Three concealed hinges carry the 20 kg door of an outdoor electrical box. You design the half that sits inside the door. All sizes are from the pin's axis, at the hinge's middle.

The pin is 5 mm thick, and its clips leave 90.8 mm between them. The body's knuckle, 42 mm long and 9.4 mm in diameter, turns in the middle.

The seat is a flat steel strip 7 mm from the axis, toward the door's face. Two M4 studs, 18 mm long, stand on it 66 mm apart, 6 mm from the axis on the gasket side; their weld flanges are 5.5 mm across and 1 mm high. The nuts are 4.6 mm high with 10 mm flanges. All three hinges are lined up on one rod before the nuts are tightened.

The door's skirt is 5 mm away on one side, the gasket 13 mm on the other, and the body 16 mm behind the axis.

The shut gasket loads each hinge with 250 / 3 = 83 N; the hanging door with 65 N. Rain reaches it, at −30 to 60 °C. 2,400 a year.

Knuckles, strap and stud bosses have to fit a corner 18 mm wide, and 2,400 a year are needed. That suits a zinc die casting, with 1.5° of draft and chrome plating against the rain.

It is 90 mm long, within the pin's clips. Two knuckles, each about 23 mm long, leave some 44 mm for the body's knuckle. Below that gap only a thin strap joins them, 1.4 to 1.7 mm thick, which clears the turning knuckle by 0.6 mm. The pin hole is drilled to 5.2 mm; beside each stud hole about 0.8 mm of metal remains.

The nuts' flanges overlap the knuckles in plan. I therefore raise the stud bosses to 5 mm above the axis, just over the knuckles' 4.7 mm. The 18 mm studs still pass right through the nuts.

The stud holes are 5 mm for M4, and the back stands 0.8 mm off the skirt, so the half can shift while it is lined up. Recesses below clear the weld flanges. A pocket under each knuckle thins the casting there.

The model, in OpenSCAD:

```openscad
// Door hinge half.

$fn = 96;

SHEET = 2;
SKIRT = 24;
HINGE_L = 90;
DIE_DRAFT = 1.5;  // of the zinc castings
DIE_FILLET = 0.6;
AXIS_UP = 7;  // the pin from the door's edge
AXIS_IN = 12;  // and from its outer face
KNUCKLE_L = 42;
KNUCKLE_R = 4.7;
KNUCKLE_PLAY = 1;
DOUBLER_T = 3;
STRAP_W = 15;
STRAP_T = 1.4;
STRAP_RIB = 0.3;  // the rib runs between the knuckles
LEAF_T = 2.5;
LEAF_H = 9;
SKIRT_PLAY = 0.8;  // the door half stands clear of the skirt, so that it can be lined up on its studs
STRAP_Y = AXIS_UP - SHEET - SKIRT_PLAY;  // its back
STRAP_Z = SHEET + DOUBLER_T - AXIS_IN;  // its seat on the doubler
HINGE_STUD_DX = 66;
HINGE_STUD_IN = 6;
HINGE_STUD_HOLE = 5;
STUD_BOSS_D = 8.4;
STUD_BOSS_H = 5;
STUD_RECESS_D = 6.8;  // clears the weld flange
STUD_RECESS_H = 1.4;
POCKET_L = 18;  // under each knuckle
POCKET_W = 3;
POCKET_H = 2.2;
POCKET_Y = 0.5;
PIN_HOLE = 5.2;

parting = STRAP_Z + STRAP_T;
eps = 0.01;

function row(count, pitch) = [for (i = [0 : count - 1]) (i - (count - 1) / 2) * pitch];

// What a zinc casting's wall leans in over this length.
function taper(length) = length * tan(DIE_DRAFT);

// One round end of a pocket, with its drafted wall and filleted roof.
module pocket_end() {
    draft = 2 * DIE_DRAFT;
    r = POCKET_W / 2;
    z = POCKET_H - DIE_FILLET;
    x = r - z * tan(draft) - DIE_FILLET / cos(draft);
    steps = 24;
    rotate_extrude()
        polygon([
            [0, -eps], [r, -eps], [r, 0],
            for (i = [0 : steps])
                let (a = draft + (90 - draft) * i / steps)
                [x + DIE_FILLET * cos(a), z + DIE_FILLET * sin(a)],
            [0, POCKET_H]
        ]);
}

// What is cored from below: two stud holes, each with a recess for its stud's weld flange, and a pocket under each knuckle.
module door_half_hollows() {
    hole_h = STUD_BOSS_H - STRAP_Z;
    for (x = row(2, HINGE_STUD_DX)) {
        translate([x, POCKET_Y, STRAP_Z])
            hull()
                for (dx = row(2, POCKET_L - POCKET_W))
                    translate([dx, 0, 0]) pocket_end();
        translate([x, -HINGE_STUD_IN, STRAP_Z - eps]) {
            cylinder(h = hole_h + 2 * eps, r1 = HINGE_STUD_HOLE / 2 + taper(hole_h), r2 = HINGE_STUD_HOLE / 2);
            cylinder(h = STUD_RECESS_H + eps, r1 = STUD_RECESS_D / 2 + 0.1, r2 = STUD_RECESS_D / 2);
        }
    }
}

// The leaf along the skirt, rounded at its top.
module leaf() {
    z = LEAF_H - DIE_FILLET;
    inset = taper(z - parting) + DIE_FILLET / cos(DIE_DRAFT);
    hull() {
        translate([STRAP_Y - LEAF_T, STRAP_Z]) square([LEAF_T, STRAP_T]);
        for (y = [STRAP_Y - LEAF_T + inset, STRAP_Y - inset])
            translate([y, z]) circle(DIE_FILLET);
    }
}

// Section through a knuckle, the leaf and the strap.
module side() {
    offset(r = -DIE_FILLET) offset(delta = DIE_FILLET) {
        intersection() {
            circle(KNUCKLE_R);
            translate([-2 * KNUCKLE_R, -2 * KNUCKLE_R])
                square([2 * KNUCKLE_R + STRAP_Y - LEAF_T / 2, 4 * KNUCKLE_R]);
        }
        polygon([
            [taper(parting) - KNUCKLE_R, parting],
            [STRAP_Y - LEAF_T, parting],
            [STRAP_Y - LEAF_T / 2, 0],
            [-KNUCKLE_R, 0]
        ]);
        leaf();
        translate([STRAP_Y - STRAP_W, STRAP_Z]) square([STRAP_W, STRAP_T]);
    }
}

// Draft on the two ends.
module ends() {
    top = HINGE_L / 2 - taper(SKIRT);
    polygon([
        [-HINGE_L / 2, parting - SKIRT],
        [HINGE_L / 2, parting - SKIRT],
        [HINGE_L / 2, parting],
        [top, parting + SKIRT],
        [-top, parting + SKIRT],
        [-HINGE_L / 2, parting]
    ]);
}

// Room for the body's knuckle.
module fork() {
    gap = KNUCKLE_L + 2 * KNUCKLE_PLAY;
    floor_z = parting + STRAP_RIB;
    top = gap / 2 + taper(SKIRT);
    x = gap / 2 + taper(DIE_FILLET) - DIE_FILLET / cos(DIE_DRAFT);
    hull() {
        for (s = [-1, 1])
            translate([s * x, floor_z + DIE_FILLET]) circle(DIE_FILLET);
        polygon([[0, floor_z + DIE_FILLET], [top, floor_z + SKIRT], [-top, floor_z + SKIRT]]);
    }
}

// Two knuckles on a strap, in the corner of the door; y is toward the skirt and z inward.
module door_half_casting() {
    boss_h = STUD_BOSS_H - parting;
    difference() {
        intersection() {
            rotate([90, 0, 90]) linear_extrude(2 * HINGE_L, center = true) side();
            rotate([90, 0, 0]) linear_extrude(2 * STRAP_W, center = true) ends();
        }
        rotate([90, 0, 0]) linear_extrude(2 * STRAP_W, center = true) fork();
    }
    for (x = row(2, HINGE_STUD_DX))
        translate([x, -HINGE_STUD_IN, parting - eps])
            cylinder(h = boss_h + eps, r1 = STUD_BOSS_D / 2 + taper(boss_h), r2 = STUD_BOSS_D / 2);
}

difference() {
    door_half_casting();
    door_half_hollows();
    rotate([0, 90, 0]) cylinder(h = HINGE_L + 2, d = PIN_HOLE, center = true);
}
```
